This part closes and cools the motor controller on a drone's arm. Datum: the centre of the controller board's underside, x toward the motor, z up.

The board is 79 x 39 x 1.6 mm. It lies on a gasket that covers a flat aluminium seat 99 x 46 mm, with tapped M3 holes at x = ±45, y = ±18. From x = 3.5 to 39.5 a well for the leads, 36 mm wide, opens the seat and the gasket. The power transistors are round x = 23.5, above this well. A soft heat pad, 16 x 34 mm, lies on them and needs a flat face at z = 4.15. Four capacitors, between x = -39 and -11, rise 18 mm above the board. Other parts stay below z = 6.5.

The spinning motor starts at x = 53.5, and propeller blades pass at z = 38, blowing air down. Take 25 W of heat in hover, in 40 °C air with rain and fertiliser dust. 1,200 a year.

Heat has to leave through the lid, so I make it a heat sink: 6061 aluminium, milled from a block, inside first, then anodised.

It covers the 99 x 46 mm seat, and its rim presses on the gasket all round. The room inside is 82 x 41 mm, which clears the board by 1 mm or more. Over the transistors the ceiling comes down to a flat land at z = 4.15, 18 mm long, to meet the pad. On both sides it rises to 6.65 mm.

Only the capacitors need height, so only the end away from the motor is tall: 22.15 mm outside, with a 2 mm roof. The rest is 18.15 mm high and carries five grooves, 3 mm wide and 8.5 mm deep. They add about 4,600 mm² to a plain top of 2,600 mm², and open toward the motor so that water runs out. Under them the metal that spreads the heat is 5.5 mm thick over the land and 3 mm on both sides of it.

The four screw heads are sunk in 6 mm recesses. Temperature in hover is to be tested.

The model, in FreeCAD:

```python
"""ESC cover. Here x = 0 is the motor's axis and z = 0 the arm's; the brief's datum lies at x = -100.5, z = 17.85."""

import FreeCAD as App
import Part
from FreeCAD import Vector

CLEAR = {3: 3.4, 4: 4.5, 5: 5.5, 6: 6.6}
POD_IN = -150
POD_STEP = -51
POD_W = 46
POD_H = 34
POD_TOP = POD_H / 2
COVER_RECESS = 6
COVER_WALL = 2
COVER_SCREWS = [(x, y) for x in (POD_IN + 4.5, POD_STEP - 4.5) for y in (-18, 18)]
ESC_X = (POD_IN + POD_STEP) / 2
GASKET_SET = 0.85
COVER_Z, COVER_TOP, COVER_HIGH, COVER_STEP = POD_TOP + GASKET_SET, 36, 40, -108
COVER_ROOM, COVER_CEILING, FIN_ROOT, GROOVE, GROOVE_Y = (82, 41, 3.5), 24.5, 27.5, 3, [-12, -6, 0, 6, 12]
HEAT_PAD, HEAT_PAD_X, PAD_SEAT = (16, 34, 2), -77, 22  # squeezed by a fifth on the transistors


def rounded(start, end, width, r, top):
    """A block from COVER_Z up to top, with rounded upright edges."""
    block = Part.makeBox(end - start, width, top - COVER_Z, Vector(start, -width / 2, COVER_Z))
    upright = [e for e in block.Edges if e.BoundBox.ZLength > 1]
    return block.makeFillet(r, upright)


def holes(z, points, d, depth):
    """Holes down from that height."""
    return [Part.makeCylinder(d / 2, depth, Vector(x, y, z - depth)) for x, y in points]


def cover_room(start, end, top):
    return rounded(start, end, *COVER_ROOM[1:], top)


def cover_dome():
    return cover_room(ESC_X - COVER_ROOM[0] / 2, COVER_STEP - 3, COVER_HIGH - COVER_WALL)


def cover_bays():
    """On each side of the heat pad's seat."""
    half = HEAT_PAD[0] / 2 + 1
    return [
        cover_room(ESC_X - COVER_ROOM[0] / 2, HEAT_PAD_X - half, COVER_CEILING),
        cover_room(HEAT_PAD_X + half, ESC_X + COVER_ROOM[0] / 2, COVER_CEILING),
    ]


def groove(start, end, y):
    """Round at its start, open at the cover's end."""
    r = GROOVE / 2
    low, high = Vector(start, y - r, FIN_ROOT), Vector(start, y + r, FIN_ROOT)
    arc = Part.Arc(high, Vector(start - r, y, FIN_ROOT), low).toShape()
    sides = Part.makePolygon([low, Vector(end, y - r, FIN_ROOT), Vector(end, y + r, FIN_ROOT), high])
    return Part.Face(Part.Wire([arc] + sides.Edges)).extrude(Vector(0, 0, COVER_TOP - FIN_ROOT))


cover = rounded(POD_IN, POD_STEP, POD_W, 3, COVER_HIGH)
cover = cover.cut(Part.makeBox(100, 100, 10, Vector(COVER_STEP, -50, COVER_TOP)))
cover = cover.cut(cover_room(ESC_X - COVER_ROOM[0] / 2, ESC_X + COVER_ROOM[0] / 2, PAD_SEAT))
for bay in cover_bays():
    cover = cover.cut(bay)
cover = cover.cut(cover_dome()).removeSplitter()
for y in GROOVE_Y:
    cover = cover.cut(groove(COVER_STEP + 4, POD_STEP + 4, y))
for hole in holes(COVER_HIGH, COVER_SCREWS, CLEAR[3], COVER_HIGH):
    cover = cover.cut(hole)
for recess in holes(COVER_HIGH, COVER_SCREWS, COVER_RECESS, COVER_HIGH - FIN_ROOT):
    cover = cover.cut(recess)

result = cover.removeSplitter()
Part.show(result)
```
